One part has to hold laser and motor in line with a scanner's spindle. Datum: the beam axis, at the rear face of the spindle's barrel; distances are to the rear.

A 3 mm plate lies on the barrel, and your part seats on its back. Two 2.5 mm dowels stand out of the barrel at (0, ±12.2). M2.5 screws 20 mm long go into the barrel at (-8.5, ±8.5), reaching 6 mm in.

The laser is a cylinder 12 mm across and 30 mm long, its front at 12.2 mm, exactly on the axis and removable. The motor's axis is at (15, 0), and its front face at 14 mm. It has a 4 mm centring boss 0.8 mm high, and M1.6 threads at y = ±4.5 for 3 mm screws that may enter 1.5 mm at most.

On the axis turns a gear 17 mm across, from 6 to 10 mm, meshing with the motor's pinion. Stay inside an ellipse centred on the beam, 61 mm along x and 32 mm along y, and within 24 mm of the beam all round, but within 17.5 mm of it as far as 5.5 mm, where one housing has a step. Another has screw posts 5.2 mm across at (±22, ±9.5), from 3 to 13 mm; clear them too. A stall puts 15 N on the teeth. 450 a year.

Beam line and gear mesh both depend on hole positions, so laser and motor share one piece of 6061-T6, milled on both sides and left bare inside its housing.

A deck 1.8 mm thick, from 12.2 to 14 mm, carries the motor. Its 3 mm screws then enter 1.2 mm, inside the limit. A reamed 4.02 mm hole takes the motor's boss and fixes the 15 mm centre distance, so the screws only clamp.

In front, a wall runs up to the plate, bored 18.6 mm to clear the gear by 0.8 mm and open on the motor's side for the pinion. Dowel and screw holes run through this wall; the 11 mm from seat to deck leaves the screws their 6 mm in the barrel.

Behind, a boss 18 mm across holds the laser in a 12.02 mm bore 11.8 mm long, about one diameter, which keeps it straight. An M3 set screw through the 3 mm wall grips it and lets it out again.

CAD program (build123d, mm):

```python
"""Carrier. Holds the diode on the axis and the motor beside it; two dowels place it on the barrel.
Origin on the beam axis in the barrel's rear face, z forward along the beam: distances to the rear are negative."""

from build123d import *

FACE_T = 3
MODULE = 0.5
SPINDLE_TEETH = 32
MOTOR_TEETH = 28
MOTOR_X, MOTOR_Z, CARRIER_DECK, CARRIER_END = MODULE * (SPINDLE_TEETH + MOTOR_TEETH) / 2, -14, -12.2, -24
DIODE, DIODE_BOSS_R, SCANNER_SCREWS = (12, 30), 9, ((-8.5, -8.5), (-8.5, 8.5))
SCANNER_PINS = ((0, -12.2), (0, 12.2))
SCANNER_PIN = (2.5, 14, 6)
MOTOR_BOSS = 4
CLEAR = {1.6: 1.8, 2.5: 2.9, 3: 3.4, 4: 4.5, 5: 5.5, 6: 6.6, 8: 9}
PRESS = 0.02
LEAD_IN = 0.5
PX = (1, 0, 0)
UP = (0, 0, 1)
DOWN = (0, 0, -1)
LOW = (Align.CENTER, Align.CENTER, Align.MIN)
CUT = Mode.SUBTRACT


def on(point, way):
    return Plane(point, z_dir=way).location


def outline(*corners):
    """A closed outline through corners (u, v) or (u, v, radius)."""
    with BuildSketch() as sketch:
        Polygon(*[c[:2] for c in corners], align=None)
        for u, v, r in (c for c in corners if len(c) == 3):
            fillet(sketch.vertices().sort_by_distance((u, v, 0))[0], r)
    return sketch.sketch


def window(u0, u1, v0, v1, r=0):
    return outline(*[(u, v, r) if r else (u, v) for u, v in ((u0, v0), (u1, v0), (u1, v1), (u0, v1))])


def disc(at, r):
    with BuildSketch() as sketch:
        with Locations(at):
            Circle(r)
    return sketch.sketch


def prism(sketch, start, end, plane=Plane.XY, mode=Mode.ADD):
    extrude(plane.offset(start) * sketch, amount=end - start, dir=plane.z_dir, mode=mode)


def drill(places, d, depth, way=DOWN):
    with Locations(*[on(p, way) for p in places]):
        Cylinder(d / 2, depth, align=LOW, mode=CUT)


def seat(places, d, depth, way=DOWN):
    """A reamed bore with a lead-in."""
    drill(places, d, depth, way)
    with Locations(*[on(p, way) for p in places]):
        Cone(d / 2 + LEAD_IN, d / 2, LEAD_IN, align=LOW, mode=CUT)


def at_z(places, z):
    return [(x, y, z) for x, y in places]


half = [(MOTOR_X + 6, 6.4, 2), (11, 6.4, 6), (4, 15, 3), (-3, 15, 4), (-12.5, 12, 3.5)]
plan = outline(*half, *[(x, -y, r) for x, y, r in reversed(half)])
with BuildPart() as carrier:
    prism(plan, MOTOR_Z, CARRIER_DECK)
    prism((plan & window(-20, 3.5, -20, 20)) - disc((0, 0), 9.3), CARRIER_DECK, -FACE_T)
    prism(disc((0, 0), DIODE_BOSS_R), CARRIER_END, MOTOR_Z)
    seat([(0, 0, CARRIER_END)], DIODE[0] + PRESS, CARRIER_DECK - CARRIER_END, UP)
    drill(at_z(SCANNER_SCREWS, MOTOR_Z), CLEAR[2.5], -MOTOR_Z, UP)
    drill(at_z(SCANNER_PINS, MOTOR_Z), SCANNER_PIN[0] + PRESS, -MOTOR_Z, UP)
    drill([(MOTOR_X, 0, MOTOR_Z)], MOTOR_BOSS + PRESS, 2, UP)
    drill([(MOTOR_X, y, MOTOR_Z) for y in (-4.5, 4.5)], CLEAR[1.6], 2, UP)
    drill([(-DIODE_BOSS_R, 0, (CARRIER_END + MOTOR_Z) / 2)], 3, 4, PX)

result = carrier.part
```
